Two fingertip keys sit in the top edge of a toy remote, one at each side. Design the key; one shape must fit both places.

Datum: centre of the opening at the case's outer surface, outward positive.
- Opening: 17.4 x 6.9 mm with round ends, split lengthways between two case halves; wall 1.6 mm, its outer face falling to about −0.6 mm at both ends of the opening, in a tighter curve at one of them.
- Side-push switch behind: plunger face 2.6 x 1.6 mm at −6.4 mm, its centre 0.7 mm off the opening's long middle line; 1.6 N, travel 0.3 mm.
- Switch body starts at −7.6 mm.
- The switch returns the key. The key must not fall out of the closed case or catch on the opening's edge.
- It is laid in before the case closes.
- Indoor and outdoor hand use; 120,000 a year.

Since the opening is split along its length, the key can be laid in and trapped; it needs no clip or glue. An ABS moulding parted under its flange does it.

The body is 17 x 6.5 mm at its foot with rounded ends, 0.2 mm clear of the opening all round. Its top is an arc of 32 mm radius that stands at +0.9 mm in the middle and falls by about 1.1 mm toward each end, so a finger slides over it easily.

A flange 8.5 mm wide, 0.8 mm beyond the opening on each long side, keeps it in. It starts at −2.6 mm, a millimetre behind the wall's inner face at the middle, which leaves room for the curve. A round stem, 2 mm tapering to 1.8 mm, reaches the plunger at −6.4 mm and overlaps it by about 1 mm despite the offset. The underside is hollowed to avoid a thick block.

The part in CadQuery (millimetres):

```python
"""Shoulder key. z points out of the remote's edge."""

import cadquery as cq

DRAFT = 1.0
SHOULDER = (17, 6.5)
SHOULDER_R, SHOULDER_FLANGE, SHOULDER_STEM = 32, -2.6, -6.4


def post(d, z0, z1, draft=DRAFT):
    """A round post, d across at z0, that narrows toward z1."""
    return cq.Workplane("XY", origin=(0, 0, z0)).circle(d / 2).extrude(z1 - z0, taper=draft)


def slab(length, width, z0, z1, draft=DRAFT, r=1):
    """A block of length by width at z0, with corners of radius r, that narrows toward z1."""
    outline = cq.Sketch().rect(length, width).vertices().fillet(r)
    return cq.Workplane("XY", origin=(0, 0, z0)).placeSketch(outline).extrude(z1 - z0, taper=draft)


(long, wide), flange = SHOULDER, SHOULDER_FLANGE
crown = (
    cq.Workplane("XZ", origin=(0, 0, 0.9 - SHOULDER_R))
    .circle(SHOULDER_R)
    .extrude(wide, both=True)
)

result = (
    slab(long, wide, flange - 1, 1, 0.6, wide / 2 - 0.1)
    .intersect(crown)
    .union(slab(long - 2, wide + 2, flange - 1, flange, 0, 1))
    .cut(slab(long - 3.4, wide - 2.4, flange - 1, -1.3, 1, 1.5))
    .union(post(2, -1, SHOULDER_STEM))
)
```
